- Takes current from a copper charging contact, through an insulating board, to a cable's ring terminal behind it.
- Datum: back of the contact. The board behind it is phenolic laminate, 7 mm thick here, with a 12.5 mm hole.
- An M5 screw runs through contact, this part and ring terminal, and is tightened by a nut over a spring washer.
- 25 A for hours at a time. The joint must not loosen as the laminate creeps or shrinks.
- The same connection of the other pole is 40 mm away.
- Yearly need: 200.

If the screw squeezed laminate, the joint would slacken and heat up. So the clamped stack must be all metal: this bush stands 7.1 mm through the 7 mm board, and the 0.1 mm over keeps its flange off the laminate. That holds only where the board is no thicker than 7 mm, and laminate sheet varies by several tenths. At 7.3 mm the flange would squeeze laminate and the shank would stop 0.2 mm short of the contact, leaving the current to the screw. So the board must be spot-faced from behind, 18 mm across round the hole, to leave 7 mm at most before the bush is fitted.

The shank is 12 mm across, loose in the 12.5 mm hole. With a 5.5 mm bore for the screw it has nearly 90 mm² of copper, ample for 25 A.

Behind the board a flange of 16 mm, 4 mm thick, gives the ring terminal a full seat. It leaves 24 mm to the other pole's flange.

Copper on copper avoids a pairing that corrodes. The bush is turned from bar, so both faces can be faced square. A 0.3 mm chamfer leads the shank into its hole.

The part in FreeCAD (millimetres):

```python
"""Lug bush. Copper from the back of a bar, through the block, to the cable's lug"""

import FreeCAD as App
import Part
from FreeCAD import Vector

CLEAR = {3: 3.4, 4: 4.5, 5: 5.5, 6: 6.6, 8: 9, 10: 11, 12: 13.5}  # ISO 273 medium
BAR_T = 5
CHARGE_BLOCK_T = 12
LUG_BUSH_D, LUG_BUSH_L, LUG_BUSH_FLANGE, LUG_BUSH_FLANGE_T = 12, CHARGE_BLOCK_T - BAR_T + 0.1, 16, 4  # longer than the laminate is thick, so the screw clamps metal only
CHAMFER = 0.3


def turned(profile):
    """Revolves a profile of (radius, z) about z."""
    points = [Vector(r, 0, z) for r, z in profile]
    half = Part.Face(Part.makePolygon(points + points[:1]))
    return half.revolve(Vector(0, 0, 0), Vector(0, 0, 1), 360)


bush = turned([
    (CLEAR[5] / 2, 0),
    (CLEAR[5] / 2, LUG_BUSH_L + LUG_BUSH_FLANGE_T),
    (LUG_BUSH_FLANGE / 2, LUG_BUSH_L + LUG_BUSH_FLANGE_T),
    (LUG_BUSH_FLANGE / 2, LUG_BUSH_L),
    (LUG_BUSH_D / 2, LUG_BUSH_L),
    (LUG_BUSH_D / 2, CHAMFER),
    (LUG_BUSH_D / 2 - CHAMFER, 0),
])

result = bush
Part.show(result)
```
